The left shin of a toy robot has a window in front, to be filled by a panel in a contrasting colour. Datum: x outward from the robot's middle, y backward from the leg's axis, z up from the floor.

- The window's corners (x, z) are 18.6, 23.4; 39.8, 23.4; 39.8, 42; and 17.8, 41.6. At x 28 it bows to z 23 and z 42.6. It is cut straight back along y as far as y -7.3; at its lower corner on the body side, some of the shin's wall stays behind that.
- The shin's wall is 1.5 mm thick. On its centre line, x 28, the outside lies at y -13 near the window's foot and y -14 near its top, and curves back about 2 mm toward the sides.
- The shin is made of two halves that close along x on the plane x 28. The panel goes in before they close.
- Inside, a screw boss 4.4 mm across runs along x from x 28 outward, at y 0, z 33. On the body side of x 28 a wider tube takes its place.
- A finger must not push the panel in, nor a fingernail lift it out.
- 100,000 a year.

Since the shin closes round the panel, the panel can be trapped. Lips behind its edges reach about 1 mm past the window below and 2 mm above, and bear on the inside of the wall, so it cannot come out. They leave the middle 2 mm free at the shin's seam.

Against a push from outside, a strut 1.5 mm thick runs back to the screw boss and is hollowed to sit on it. It stands at x 29 to 30.5, on the boss's side, where the wider tube is not in its way.

The face follows the shin's curve 0.25 mm below its surface, so no edge stands out for a nail to catch. The gap round the sides starts at 0.08 mm. Behind the face the panel is hollow between two side rims, which saves material. The walls are not even: the face is 2.35 mm thick and the rims are 1.15 mm at their thinnest, so the face sets the cooling time. It is moulded in ABS, coloured through, so a scratch doesn't show.

The model, in build123d:

```python
"""Left shin trim."""

import functools
import math
from bisect import bisect
from itertools import accumulate
from typing import NamedTuple
from build123d import *

X, Y, Z = Vector(1, 0, 0), Vector(0, 1, 0), Vector(0, 0, 1)
FACE = (X, Z, Y)
LIMB = (Z, Y, X)
FRONT = INNER = LOWER = -1
BACK = OUTER = UPPER = 1


class Form(NamedTuple):
    """A sculpted body. Rows: place along it, from and to across it, from and to along the pull."""
    axes: tuple
    rows: tuple
    full: tuple = (2.5, 2.5)  # of each half's section: 2 is an ellipse, 5 nearly square
    start: tuple = None  # an end's rounding: its length, and how much it takes off the width and off the height
    end: tuple = None
    parting: float = 0
    slant: float = 0  # of the parting, mm a mm


WALL = 1.5
DRAFT = 1.5
RIB_DRAFT = 0.6
BOSS_D = 4.4
HIP_Z = 100.4
LEG_X = 28
SHIN = Form(LIMB, ((6, -11, 11, 19, 41), (19.5, -12.4, 12.4, 18.4, 42.6), (27, -13.2, 14, 15.8, 44), (37, -14, 16.5, 13.6, 44.6), (47, -14.2, 17.5, 12.4, 44.4), (54, -13, 15.5, 13.8, 42.4), (59, -10.6, 11, 17.4, 38.6)),
            (3.2, 3.2), start=(1, 1, 1), end=(1, 1.5, 1.5), parting=LEG_X)
SHIN_TRIM = [(18.6, 23.4, 0.8), (LEG_X, 23, 0), (39.8, 23.4, 0.8), (39.8, 42, 2.5), (LEG_X, 42.6, 0), (17.8, 41.6, 2.5)]
SHIN_TRIM_BACK_Y = -7.4
LEG_SCREWS = (HIP_Z - 12, 77.6, 33)  # heights of the leg's screws; the last runs in the boss behind the panel


def slope(degrees):
    return math.tan(math.radians(degrees))


def spot(axes, a, b, c):
    return axes[0] * a + axes[1] * b + axes[2] * c


def between(rows, t):
    """A row at t, on curves that pass through the given rows and never overshoot them."""
    k = min(max(bisect([r[0] for r in rows], t) - 1, 0), len(rows) - 2)
    rate = lambda j, i: (rows[j + 1][i] - rows[j][i]) / (rows[j + 1][0] - rows[j][0])
    h = rows[k + 1][0] - rows[k][0]
    s, out = (t - rows[k][0]) / h, []
    for i in range(1, 5):
        near = [rate(min(max(j, 0), len(rows) - 2), i) for j in (k - 1, k, k + 1)]
        p, q = (2 * a * b / (a + b) if a * b > 0 else 0 for a, b in zip(near, near[1:]))
        out.append((1 + 2 * s) * (1 - s) ** 2 * rows[k][i] + s * (1 - s) ** 2 * h * p + s * s * (3 - 2 * s) * rows[k + 1][i] + s * s * (s - 1) * h * q)
    return out


def stations(form, side, wall):
    """Evenly spaced sections, a wall further in: place, reach to either side, reach against and along the pull."""
    first, last = form.rows[0][0], form.rows[-1][0]
    spread = lambda a, b: [a + (b - a) * (1 - math.cos(math.pi * k / 240)) / 2 for k in range(241)]
    table = []
    for t in spread(first, last):
        u0, u1, w0, w1 = between(form.rows, t)
        row = [-u0, u1, -w0, w1]
        for rounding, gone in ((form.start, t - first), (form.end, last - t)):
            if rounding and gone < rounding[0]:
                loss = (1 - math.sqrt(1 - (0.97 * (1 - gone / rounding[0])) ** 2)) / 0.757
                row = [v - loss * r for v, r in zip(row, (rounding[1], rounding[1], rounding[2], rounding[2]))]
        table.append((t, *row))
    if wall:  # the path of a ball that rolls along the outline
        ends = wall if wall > 0 else 0.9 * wall
        rolled = lambda t, i: (min if wall > 0 else max)(r[i] - math.copysign(math.sqrt(wall ** 2 - (r[0] - t) ** 2), wall) for r in table if abs(r[0] - t) < abs(wall))
        table = [(t, *(rolled(t, i) for i in (1, 2, 3, 4))) for t in spread(first + ends, last - ends)]
        table = [r for r in table if r[1] + r[2] > 1.5 and r[3 + (side > 0)] - side * (form.parting + form.slant * r[0]) > 0.3]
    run = [0, *accumulate(math.hypot(b[0] - a[0], max(abs(q - p) for p, q in zip(a[1:], b[1:]))) for a, b in zip(table, table[1:]))]
    count, out = min(max(round(run[-1] / 1.5), 12), 36), []
    for k in range(count + 1):
        j = min(bisect(run, run[-1] * k / count), len(run) - 1)
        f = (run[-1] * k / count - run[j - 1]) / (run[j] - run[j - 1])
        out.append([p + f * (q - p) for p, q in zip(table[j - 1], table[j])])
    return out


def past(wall):
    """The room inside a half shell reaches a little past the parting."""
    return 0.5 if wall > 0.5 else 0


@functools.cache
def half(form, side, wall=0.0):
    """The solid half of a form on one side of its parting, with draft; with a wall, what lies so far inside it (outside, if negative)."""
    rows, arches = stations(form, side, wall), []
    handle = (8 * 2 ** (-1 / form.full[side > 0]) - 4) / 3
    for t, left, right, *tops in rows:
        base = form.parting + form.slant * t - side * past(wall)
        high, middle = tops[side > 0] - side * base, (right - left) / 2
        reach, lean = (right + left) / 2, min(slope(DRAFT) * high, (right + left) / 6)
        tilt = slope(DRAFT) * (1 - 2 * (t - rows[0][0]) / (rows[-1][0] - rows[0][0]))
        poles = [(reach, 0), (reach - lean * handle, high * handle), ((reach - lean) * handle, high)]
        poles += [(-u, h) for u, h in reversed(poles)]
        arches.append(Edge.make_bspline([spot(form.axes, t + tilt * h, middle + u, base + side * h) for u, h in poles], [0, 0, 0, 0, 1, 1, 2, 2, 2, 2], 3))
    skin = Shell.make_loft([Wire([arch]) for arch in arches]).face()
    rims = skin.edges().sort_by(lambda e: side * ((e @ 0.5).dot(form.axes[2]) - form.slant * (e @ 0.5).dot(form.axes[0])))
    chords = [Edge.make_line(e @ 0, e @ 1) for e in rims[2:]]
    solid = Solid(Shell([skin, Face(Wire([*rims[:2], *chords])), *(Face(Wire([e, c])) for e, c in zip(rims[2:], chords))]))
    return solid.fix()


def outline(axes, corners, level, inset=0.0):
    """A polygon with rounded corners (u, v, radius), drawn so much further in."""
    points = [Vector(u, v) for u, v, _ in corners]
    turn = math.copysign(1, sum(a.cross(b).Z for a, b in zip(points, points[1:] + points[:1])))
    ways = [((p - points[k - 1]).normalized(), (points[(k + 1) % len(points)] - p).normalized()) for k, p in enumerate(points)]
    points = [p + Z.cross(a + b) * (turn * inset / (1 + a.dot(b))) for p, (a, b) in zip(points, ways)]
    bends = [math.atan2(a.cross(b).Z, a.dot(b)) for a, b in ways]
    legs = [r and max(r - inset * math.copysign(1, bend * turn), 0.2) * math.tan(abs(bend) / 2) for (_, _, r), bend in zip(corners, bends)]
    fits = [min(1, 0.98 * (p - points[k - 1]).length / (legs[k] + legs[k - 1] or 1e-9)) for k, p in enumerate(points)]
    path = []
    for k, (p, (a, b)) in enumerate(zip(points, ways)):
        leg = legs[k] * min(fits[k], fits[(k + 1) % len(points)])
        flat = [p - a * leg, p + (b - a).normalized() * (leg * math.tan(abs(bends[k]) / 4)), p + b * leg] if leg else [p]
        path.append([spot(axes, q.X, q.Y, level) for q in flat])
    edges = []
    for here, then in zip(path, path[1:] + path[:1]):
        edges += [Edge.make_three_point_arc(*here)] if len(here) > 1 else []
        edges.append(Edge.make_line(here[-1], then[0]))
    return Wire(edges)


def prism(axes, corners, start, end, draft=DRAFT, inset=0.0, edge=0.0):
    """An outline drawn out from start to end, narrowing by its draft, with the far edge rounded."""
    solid = Solid.make_loft([outline(axes, corners, start, inset), outline(axes, corners, end, inset + abs(end - start) * slope(draft))], ruled=True)
    if edge > 0:
        solid = solid.fillet(edge, solid.faces().sort_by(lambda f: abs(f.center().dot(axes[2]) - end))[0].edges())
    return solid


def oblong(u0, u1, v0, v1, r=0.0):
    return [(u0, v0, r), (u1, v0, r), (u1, v1, r), (u0, v1, r)]


def turned(at, way, *profile):
    """A solid of revolution from its (radius, distance) pairs along the way."""
    at, out = Vector(at), way.cross(Vector(3, 5, 7)).normalized()
    points = [at + out * r + way * s for r, s in ((0, profile[0][1]), *profile, (0, profile[-1][1]))]
    return Solid.revolve(Face(Wire.make_polygon(points)), 360, Axis(at, way))


def peg(at, way, d, start, end, draft=RIB_DRAFT):
    """A round post or hole that is d across at its end and widens toward its start."""
    return turned(at, way, (d / 2 + abs(end - start) * slope(draft), start), (d / 2, end))


def shin_trim_room(more=0.0):
    """The trim is hollow between two side rims."""
    between_rims = prism(FACE, oblong(SHIN_TRIM[0][0] + 1.2, SHIN_TRIM[2][0] - 1.2, 18, 48), 0, -20, 1, -0.1 - more)
    return [half(SHIN, side, WALL + 1.1 - more) & between_rims for side in (INNER, OUTER)]


@functools.cache
def make_left_shin_trim():
    """Fills the shin's window. Its lips bear on the wall from inside, and its strut on the screw boss."""
    z = LEG_SCREWS[2]
    strut = prism(FACE, oblong(LEG_X + 1, LEG_X + 2.5, z - 3, z + 3), -12.4, -1.4, 1) - peg((LEG_X, 0, z), X, BOSS_D + 0.15, 0, 4, 0)
    with BuildPart() as trim:
        for side in (INNER, OUTER):
            add(half(SHIN, side, 0.25) & prism(FACE, SHIN_TRIM, SHIN_TRIM_BACK_Y, -20, 1, 0.08))
            add(half(SHIN, side, WALL + 0.05) & prism(FACE, oblong(*sorted((LEG_X + side, LEG_X + 6 * side)), 22.2, 44.2, 1), SHIN_TRIM_BACK_Y - 1, -20, 1))
        add(shin_trim_room(), mode=Mode.SUBTRACT)
        add(strut)
    return trim.part


result = make_left_shin_trim()
```
